- Closes a window in a granulate doser's housing and holds the rubber lip that its rotor shuts against.
- Datum: the rotor's axis; x outward through the window, z up.
- Rotor: 43.7 across. Grains up to 3 mm pass it and must not be nipped.
- The window opens in a flat face at x 30: 28 wide, from z -21 to z 5, corners of radius 3.5.
- M3 threads, 6 deep, 20 to each side of the middle at z -8.
- Lip: rubber strip 1.5 thick, 27.7 wide and 13 long. It points at the axis, sloping 29 degrees down outward, and its edge is 21.7 from the axis.
- 13 N on the lip when the rotor shuts on a grain.
- Comes off to change the lip. 20 a year.

The hard part is a thin slot at 29 degrees in a small plug. Milling it means a tilted set-up and a slender cutter; sintered in nylon powder it costs nothing extra, and 20 a year suits that.

A plate, 50 x 32 and 3 thick, covers the window and takes two M3 screws. Behind it a plug fills the opening with 0.3 clear all round, for the spread of a sintered part. The plug's face stops at x 26, over 4 mm from the rotor, so a 3 mm grain passes freely.

The slot is 1.6 wide for the 1.5 rubber and runs right across the plug. It grips about the last 5 mm of the strip, which is glued in. The other 8 mm stand free and can bend round a caught grain. The slot ends below the outer face, so the window stays tight.

The part in CadQuery (millimetres):

```python
"""Wiper holder. Shuts the housing's window, and stays more than a grain away from the rotor."""

import cadquery as cq

CLEAR = {3: 3.4, 4: 4.5, 5: 5.5, 6: 6.6}
THIN = 3
PRINT_PLAY = 0.3
HOUSING_W = 60
ROTOR_D = 44
WINDOW_W = 28
WINDOW_Z = (-21, 5)
WINDOW_R = 3.5
WINDOW_HOLES = 20
WIPER_ANGLE, WIPER_T, WIPER_L, WIPER_PRESS, WIPER_FACE = 119, 1.5, 13, 0.15, 26  # the rubber lip: its angle from the top, thickness, length and press on the rotor; last, the x of the plug's face
SIDES = (-1, 1)

WINDOW_MID = sum(WINDOW_Z) / 2

face, (low, high), half = HOUSING_W / 2, WINDOW_Z, WINDOW_W / 2 - PRINT_PLAY

flange = (
    cq.Workplane("YZ", origin=(face, 0, WINDOW_MID))
    .rect(2 * (WINDOW_HOLES + 5), high - low + 6)
    .extrude(THIN)
    .edges("|X")
    .fillet(3)
)
plug = (
    cq.Workplane("YZ", origin=(WIPER_FACE, 0, WINDOW_MID))
    .rect(2 * half, high - low - 2 * PRINT_PLAY)
    .extrude(face - WIPER_FACE)
    .edges("|X")
    .fillet(WINDOW_R)
)
wiper = (
    cq.Workplane("XY")
    .box(WIPER_L, WINDOW_W, WIPER_T + 0.1)
    .translate(((ROTOR_D - 0.3) / 2 - WIPER_PRESS + WIPER_L / 2, 0, 0))
    .rotate((0, 0, 0), (0, 1, 0), WIPER_ANGLE - 90)
)

result = (
    flange.union(plug)
    .cut(wiper)
    .faces(">X")
    .workplane(origin=(0, 0, WINDOW_MID))
    .pushPoints([(side * WINDOW_HOLES, 0) for side in SIDES])
    .hole(CLEAR[3], THIN)
)
```
